- Base of a portable fire monitor: joins two hose inlets into one riser and carries legs and control box. 300 a year; outdoors, wet.
- Datum: riser axis at ground, x forward, z up, mm.
- Swivel on top, z 197: spigot 100 × 12; four M8 from below, radius 62, at ±62° and ±118°; 5 mm dowel at x 63. Bore 76.
- Inlets: G2½ tails 36 long, mouths (−332, ±58, 100), splayed 24°.
- Flap between inlets: vertical hinge at x −314, 40 high, reach 80; a 10.1 × 13.5 bush at each end.
- Rear spike: M16×1.5 stud 22 long, x −314, z 30.
- Legs and plate below z 60: M10 at (±27, ±72), (0, ±45); 8 mm stops (0, ±89).
- Leg locks: M16×1 at (0, ±72), seated at z 78.
- Box: M5 at (−292, ±38), (−193, 0), z 162.
- Loads: 1.5 MPa test; 3.6 kN down, 140 off axis; 1.7 kN up at a leg's tip, 372 from its pivot.

The water turns upward and forks inside one piece, so the bore needs sand cores. I cast it in A356 and machine only the seats. A 7 mm pipe wall sees 1.5 × 38 / 7 = 8 MPa at test, so pressure doesn't size the plain pipe.

The legs size the wings: 1.7 kN × 372 mm is 630 N m at a pivot. The wings are 18 thick at the locks and 26 beside the trunk, and two 8 mm gussets tie them to the riser's bend. Their undersides have pads raised by 2, so only the pads need facing. The locks' shoulders are 19 across and reach in to y 62.5, so the wing's slope ends at y 58 and the round at its foot runs out at y 61.6. If the slope ended at y 62, the round would run out at y 64.8 and stand 0.2 high under the shoulders, and the locks wouldn't seat flat.

A web fills the crotch between the branches and leaves the flap room to swing. Its hinge bore is drilled from above, through the thread of the plug that closes it. The spike's hole is blind, so it can't leak.

Four 9 mm holes through the wings line up with the swivel's screws and let a long key reach them. Cut rims are chamfered 0.5 for the hands.

The model, in CadQuery:

```python
"""Y body."""

from math import cos, radians, sin, tan
import cadquery as cq

SIDES = (-1, 1)
UP, DOWN = 1, -1
COARSE = {2.5: 0.45, 3: 0.5, 4: 0.7, 5: 0.8, 6: 1, 8: 1.25, 10: 1.5, 12: 1.75}
CLEAR = {2.5: 3.1, 3: 3.4, 4: 4.5, 5: 5.5, 6: 6.6, 8: 9, 10: 11}


def plain(at, z, way, d, depth):
    """Holes from the points at, in the plane z, going UP or DOWN."""
    return at, z, way, [(d, depth)]


def tapped(at, z, way, d, depth, pitch=None):
    """Tapped holes; the core is drilled two pitches deeper than the thread."""
    pitch = pitch or COARSE[d]
    return at, z, way, [(d, depth), (round(d - pitch, 1), depth + 2 * pitch)]


def polar(r, angle):
    return cq.Vector(r * cos(radians(angle)), r * sin(radians(angle)), 0)


PIPE_R, BORE_R = 45, 38
DRAFT = 1.5
EDGE_BREAK = 0.5  # on the castings' cut edges that a hand meets
DRUM_R = 70
DRUM_BACK = -38
SPIGOT_R, SPIGOT_END = 50, -50
MOUNT_R = 62
RISER_ANGLES = (62, -62)
DOWEL_D, DOWEL_R, DOWEL_PROUD = 5, 63, 9  # clocks the swivel's housing on this body


def mount_points(angles):
    return [polar(MOUNT_R, a).toTuple()[:2] for angle in angles for a in (angle, 180 - angle)]


TRUNK_Z, TRUNK_BEND, WORM_Z, COLLAR_Z = 100, 75, 235, 165
COLLAR_TOP, COLLAR_TOP_R = WORM_Z + DRUM_BACK, DRUM_R - 0.8
FORK_X, FORK_ANGLE, BRANCH_L, BRANCH_R, BRANCH_RIM = -202, 24, 142, 47.5, 4
INLET_THREAD_R = 37.6
INLET_CORE_R = 36.1
INLET_SEAL_R = 38
INLET_SEAL_L = 5
TAIL_L = 36
FLAP_T = 8
FLAP_NECK = 40
FLAP_ARM = (BRANCH_L - TAIL_L - FLAP_T / 2) * tan(radians(FORK_ANGLE))
FLAP_X = FORK_X - FLAP_ARM / sin(radians(FORK_ANGLE))
FLAP_ROOM = BRANCH_L - TAIL_L + 2.5
FLAP_PLUG_Z, FLAP_PLUG_L, FLAP_PAD = 150, 16, (20, -24, 19)  # the pad in the crotch: its point and its back from the hinge, half its width
FLAP_BORE, FLAP_BOSS_R, FLAP_BOSS_GAP, FLAP_BUSH_L, FLAP_PLAY = 10.2, 8.5, 3, 13.5, 0.3  # the flap runs between two bushes, well clear of the cast bosses
FLAP_FOOT = TRUNK_Z - FLAP_NECK / 2 - FLAP_PLAY - FLAP_BUSH_L
REAR_SPIKE_H = 30
REAR_SPIKE_STUD = 22
REAR_BOSS_R = 17
WING_Z, WING_TOP, WING_PAD_Y = 60, 78, 34
HAUNCH_TOP, HAUNCH_FROM, HAUNCH_TO = 86, 46, 58  # the wings thicken toward the trunk, and leave the locks' shoulders a flat seat
WING = [(-58, 80), (6, 108), (63, 72)]
STRAP_BAR = (44, 103)
FLOOR_Z = 162
BOX_FEET, BOX_FOOT_R = [(-292, -38), (-292, 38), (-193, 0)], 9
LEG_T = 9.53
LEG_PLAY = 0.5
PIVOT_X = 27
PIVOT_Y = 72
LEG_STOP_D = 8
LEG_STOP_Y = 17
SPREAD_STOP_L = 28
LEG_PLATE_Z = WING_Z - LEG_PLAY - 2 * LEG_T
LOCK_THREAD_R = 8
LOCK_PITCH = 1
PIVOTS = [(sx * PIVOT_X, sy * PIVOT_Y) for sx in (1, -1) for sy in SIDES]
PLATE_SCREWS = PIVOTS + [(0, s * 45) for s in SIDES]  # two more where the heels press on the leg plate
SPREAD_STOPS = [(0, s * (PIVOT_Y + LEG_STOP_Y)) for s in SIDES]
BODY_PIVOTS = tapped(PLATE_SCREWS, WING_Z, UP, 10, HAUNCH_TOP - WING_Z + 3.5)
BODY_LOCKS = tapped([(0, s * PIVOT_Y) for s in SIDES], WING_Z, UP, 2 * LOCK_THREAD_R, WING_TOP - WING_Z + 3.5, LOCK_PITCH)
BODY_STOPS = plain(SPREAD_STOPS, WING_Z, UP, LEG_STOP_D + 0.2, LEG_PLATE_Z + SPREAD_STOP_L - WING_Z + 1)  # the dowels are tight in the plate only
BODY_SPIKE = tapped([(FLAP_X, 0)], REAR_SPIKE_H, UP, 16, REAR_SPIKE_STUD + 2.5, 1.5)  # blind and dry
BODY_PLUG = tapped([(FLAP_X, 0)], FLAP_PLUG_Z, DOWN, 12, FLAP_PLUG_L + 3)
BODY_HINGE = plain([(FLAP_X, 0)], FLAP_PLUG_Z, DOWN, FLAP_BORE, FLAP_PLUG_Z - FLAP_FOOT)
BODY_MOUNT = plain(mount_points(RISER_ANGLES), COLLAR_TOP, DOWN, CLEAR[8], COLLAR_TOP - COLLAR_Z + 1)
BODY_DRIVER = plain(mount_points(RISER_ANGLES), WING_Z, UP, CLEAR[8], HAUNCH_TOP - WING_Z + 1)  # a long key reaches the riser screws through the wings
BODY_DOWEL = plain([(DOWEL_R, 0)], COLLAR_TOP, DOWN, DOWEL_D + 0.2, DOWEL_PROUD + 0.5)
BODY_FEET = tapped(BOX_FEET, FLOOR_Z, DOWN, 5, 12.6)
BRANCHES = [
    cq.Location(cq.Plane(cq.Vector(FORK_X, 0, TRUNK_Z), polar(1, 180 - s * (FORK_ANGLE + 90)), polar(1, 180 - s * FORK_ANGLE)))
    for s in SIDES
]
INLETS = [frame * cq.Location(cq.Vector(0, 0, BRANCH_L)) for frame in BRANCHES]


def outline(*corners):
    """A sketch through corners (u, v); (u, v, r) is rounded."""
    wire = cq.Wire.makePolygon([cq.Vector(c[0], c[1], 0) for c in corners], close=True)
    sketch = cq.Sketch().face(wire)
    for u, v, *r in corners:
        if r:
            sketch.vertices(cq.selectors.NearestToPointSelector((u, v, 0))).fillet(r[0]).reset()
    return sketch


def revolved(*corners):
    """A round piece about Z from its half section (radius, z)."""
    return cq.Workplane("XZ").placeSketch(outline(*corners)).revolve(360, (0, 0, 0), (0, 1, 0))


def revolve_in(frame, *corners):
    return cq.Workplane(obj=revolved(*corners).val().moved(frame))


def drill(part, *tables):
    """Cuts tables of holes into the part."""
    for at, z, way, bores in tables:
        for d, depth in bores:
            part = part.cut(cq.Workplane("XY", origin=(0, 0, z)).pushPoints(at).circle(d / 2).extrude(way * depth))
    return part


def pipe(r):
    """The trunk: from the fork along X, then up to the collar."""
    path = (
        cq.Workplane("XZ")
        .moveTo(FORK_X - 30, TRUNK_Z)
        .lineTo(-TRUNK_BEND, TRUNK_Z)
        .tangentArcPoint((0, TRUNK_Z + TRUNK_BEND), relative=False)
        .lineTo(0, COLLAR_TOP)
        .wire()
        .val()
    )
    return cq.Workplane("YZ", origin=(FORK_X - 30, 0, TRUNK_Z)).circle(r).sweep(path)


def boss(x, y, z, out, r, length):
    """A drafted boss whose face lies at z, reaching length back into the casting."""
    root_r = r + length * tan(radians(2 * DRAFT))
    return cq.Solid.makeCone(r, root_r, length, cq.Vector(x, y, z), cq.Vector(0, 0, -out))


def blend(part, feature, r):
    """Joins a feature to a casting and fillets the seam where it grows out."""
    old = cq.Compound.makeCompound(part.edges().vals() + feature.edges().vals())

    def is_seam(edge):
        return old.distance(cq.Vertex.makeVertex(*edge.positionAt(0.4).toTuple())) > 0.01

    return part.union(feature).edges().filter(is_seam).fillet(r)


def break_edges(part, *heights):
    """Chamfers the outlines of the cut faces that lie at heights."""
    faces = [f for f in part.faces("|Z").vals() if any(abs(f.Center().z - z) < 0.01 for z in heights)]
    return part.newObject([e for f in faces for e in f.outerWire().Edges()]).chamfer(EDGE_BREAK)


SPIGOT_ROOM = DRUM_BACK - SPIGOT_END + 0.5


def fork(*corners):
    """Both branches of the Y from one half section."""
    far_side = cq.Workplane("XY").box(2000, 1000, 1000, centered=(True, False, True))
    return revolve_in(BRANCHES[0], *corners).cut(far_side).mirror("XZ", union=True)


def fork_web(length, tip, half_height):
    """The kite between the branches' axes."""
    a, b = [(frame * cq.Location(cq.Vector(0, 0, length))).toTuple()[0][:2] for frame in BRANCHES]
    kite = outline((FORK_X - 8, 0), b, tip, a)
    return cq.Workplane("XY", origin=(0, 0, TRUNK_Z - half_height)).placeSketch(kite).extrude(2 * half_height)


def crotch_pad():
    tip, back, half = FLAP_PAD
    pad = outline((back, -half, 8), (tip, 0, 5), (back, half, 8))
    return cq.Workplane("XY", origin=(FLAP_X, 0, FLAP_PLUG_Z)).placeSketch(pad).extrude(-10, taper=-2 * DRAFT)


def wing_plan(inner=0):
    """The plate that carries the legs; with inner, only one wing from there outward."""
    near = [(x, -y, 7) for x, y in WING]
    far = [(WING[-1][0], -inner), (WING[0][0], -inner)] if inner else [(x, y, 7) for x, y in WING[::-1]]
    return outline(*near, *far)


def y_body_skin():
    half = [(HAUNCH_FROM, HAUNCH_TOP, 12), (HAUNCH_TO, WING_TOP, 12), (2 * PIVOT_Y, WING_TOP), (2 * PIVOT_Y, WING_Z + 2)]
    haunches = outline(*[(-y, *rest) for y, *rest in half], *half[::-1])
    skin = (
        cq.Workplane("YZ", origin=(-PIVOT_Y, 0, 0))
        .placeSketch(haunches)
        .extrude(2 * PIVOT_Y)
        .intersect(cq.Workplane("XY").placeSketch(wing_plan()).extrude(TRUNK_Z))
        .edges()
        .filter(lambda e: e.BoundingBox().ylen > 0.1 and e.Center().z > WING_Z + 5)
        .fillet(3)
    )
    skin = blend(skin, pipe(PIPE_R), 2.5)
    pad = cq.Workplane("XY", origin=(0, 0, WING_Z)).placeSketch(wing_plan(WING_PAD_Y)).extrude(2)
    skin = skin.union(pad.mirror("XZ", union=True))
    # two gussets with their cross bar
    gusset = outline((-25, WING_TOP - 2), (57.5, WING_TOP - 2), (57.5, 110, 10), (28, 160))
    for s in SIDES:
        skin = blend(skin, cq.Workplane("XZ", origin=(0, 4 - s * 20, 0)).placeSketch(gusset).extrude(8), 2)
    bar = cq.Workplane("XZ", origin=(0, 40, 0)).center(*STRAP_BAR).circle(10).extrude(80)
    skin = blend(skin, bar, 2)
    skin = skin.union(revolved((0, COLLAR_Z), (DRUM_R, COLLAR_Z), (COLLAR_TOP_R, COLLAR_TOP), (0, COLLAR_TOP)))
    # the fork, and the bead where it meets the trunk
    skin = skin.union(fork((0, 4), (PIPE_R - 2, 4), (BRANCH_R, 50), (BRANCH_R, BRANCH_L, BRANCH_RIM), (0, BRANCH_L)))
    skin = skin.union(fork_web(BRANCH_L - 12, (FLAP_X - 28, 0), PIPE_R - 1.5))
    bead = cq.Location(cq.Plane(cq.Vector(FORK_X + 2, 0, TRUNK_Z), cq.Vector(0, 0, 1), cq.Vector(1, 0, 0)))
    skin = skin.union(revolve_in(bead, (PIPE_R - 2, -9), (BRANCH_R, -6, 3), (BRANCH_R, 6, 3), (PIPE_R - 2, 9)))
    skin = skin.union(boss(FLAP_X, 0, REAR_SPIKE_H, DOWN, REAR_BOSS_R, 32))
    skin = skin.union(crotch_pad())
    for x, y in BOX_FEET:
        skin = skin.union(boss(x, y, FLOOR_Z, UP, BOX_FOOT_R, 22))
    return skin


def y_body_waterway():
    water = fork((0, 4), (BORE_R - 2, 4), (BORE_R + 2, 50), (BORE_R + 2, FLAP_ROOM),
                 (INLET_CORE_R, FLAP_ROOM), (INLET_CORE_R, BRANCH_L), (0, BRANCH_L))
    water = water.union(fork_web(FLAP_ROOM, (FORK_X - FLAP_ROOM / cos(radians(FORK_ANGLE)), 0), BORE_R - 1.5))
    water = water.union(pipe(BORE_R))
    for s in SIDES:  # the flap's hinge bosses
        z = TRUNK_Z + s * (FLAP_NECK / 2 + FLAP_BOSS_GAP)
        water = water.cut(cq.Workplane("XY", origin=(FLAP_X, 0, z)).circle(FLAP_BOSS_R).extrude(s * 25))
    return water


part = y_body_skin().cut(y_body_waterway())
for frame in INLETS:
    end = FLAP_ROOM - BRANCH_L
    part = part.cut(revolve_in(frame, (0, end), (INLET_THREAD_R, end), (INLET_THREAD_R, -INLET_SEAL_L),
                               (INLET_SEAL_R, -INLET_SEAL_L), (INLET_SEAL_R, -0.5), (INLET_SEAL_R + 0.5, 0), (0, 0)))
# a counterbore for the spigot, with a lead-in for its O-ring
part = part.cut(revolved((0, COLLAR_TOP - SPIGOT_ROOM), (SPIGOT_R, COLLAR_TOP - SPIGOT_ROOM), (SPIGOT_R, COLLAR_TOP - 1),
                         (SPIGOT_R + 1, COLLAR_TOP), (0, COLLAR_TOP)))
part = drill(part, BODY_PIVOTS, BODY_LOCKS, BODY_STOPS, BODY_SPIKE, BODY_PLUG, BODY_HINGE, BODY_MOUNT, BODY_DRIVER, BODY_DOWEL, BODY_FEET)
part = break_edges(part, REAR_SPIKE_H, WING_Z, FLOOR_Z, COLLAR_Z, COLLAR_TOP)

result = part
```
